Between a robot's plastic drum and its rubber bumper band there must be something that gives at a touch, lets a ribbon switch close, and springs back. One is needed for each half of the drum.

Heights are from the floor; angles from the middle of the half.

- Drum wall: radius 250 mm at 30 mm height, 249.4 mm at 66 mm.
- Band: inner radius 252.5 mm, top at 66 mm. This part alone holds it on the drum.
- Switch: 14 mm high and 2.3 mm thick, stuck on the drum with its middle 45 mm up, over 170 degrees. At rest nothing may press it.
- Its lead enters the drum at 72 degrees, behind the switch.
- Screws with 6.7 mm heads, 59 mm up, at ±7 and ±60 degrees, stay reachable.
- Quantity: 200 a year.

I make it a frame round the switch, not a layer over it, so that the foam holds the band off until something pushes. Foam 3 mm thick leaves 0.3 to 0.5 mm between the switch and the band. A light touch closes that gap, and the foam opens it again.

The frame is laser cut from flat foam sheet with adhesive on both faces, then bent round the drum. It is 36 mm high and covers 179.6 degrees. The window is 15 mm high and 171 degrees long, a little larger than the switch, and leaves the lead's hole free.

That leaves 7.5 mm of foam below, 13.5 mm above and about 19 mm at each end to hold the band. The upper strip is the wider one because the screws lie there: their 8 mm holes still have at least 2.5 mm of foam on each side.

CAD program (CadQuery, mm):

```python
"""Bumper cushion. Foam with adhesive on both faces; the ribbon switch lies in its window.

Drawn bent, as it lies on the drum: the drum's axis is y, which points up from 48 mm above the floor, and z points out through the middle of the half.
"""

import math
import cadquery as cq

DRUM_FOOT = 30
BUMPER_Z, BUMPER_H, BUMPER_R = 47, 38, 254.5
BUMPER_T, BUMPER_ARC, CUSHION_T, BUMPER_HOLE = 2, 179.6, 3, 8  # each shell carries half the rubber band, bonded all along on a foam frame that gives at a touch; the drum's screws pass the holes
RIBBON_Z = 45
RIBBON_W = 14
RIBBON_ARC = 170
TAB_SCREW_Z = 59
TAB_ANGLES = (-7, 7, 60, 120, 173, 187, 240, 300)


def cos(degrees):
    return math.cos(math.radians(degrees))


FRONT_TABS = [angle for angle in TAB_ANGLES if cos(angle) > 0]
BUMPER_INNER, BUMPER_TOP = BUMPER_R - BUMPER_T, BUMPER_Z + BUMPER_H / 2
CUSHION_H, CUSHION_WINDOW = BUMPER_TOP - DRUM_FOOT, (RIBBON_W + 1, RIBBON_ARC + 1)  # high, and degrees round
CUSHION_Z = DRUM_FOOT + CUSHION_H / 2


def band_sector(inner, t, height, arc, up=0):
    """A band about the y axis, whose middle looks along z."""
    return (
        cq.Workplane("YZ")
        .center(up, 0)
        .moveTo(0, inner + t / 2)
        .rect(height, t)
        .revolve(arc, (0, 0, 0), (1, 0, 0))
        .rotate((0, 0, 0), (0, 1, 0), -arc / 2)
    )


def make_band(inner, t, height, z):
    """Half a hoop whose middle stands at this height, with the holes for a shell's four screws."""
    band = band_sector(inner, t, height, BUMPER_ARC)
    hole = cq.Workplane("XY", origin=(0, TAB_SCREW_Z - z, inner - t)).circle(BUMPER_HOLE / 2).extrude(2 * t)
    for angle in FRONT_TABS:
        band = band.cut(hole.rotate((0, 0, 0), (0, 1, 0), angle))
    return band


cushion = make_band(BUMPER_INNER - CUSHION_T, CUSHION_T, CUSHION_H, CUSHION_Z).cut(
    band_sector(BUMPER_INNER - 2 * CUSHION_T, 3 * CUSHION_T, *CUSHION_WINDOW, RIBBON_Z - CUSHION_Z)
)

result = cushion
```
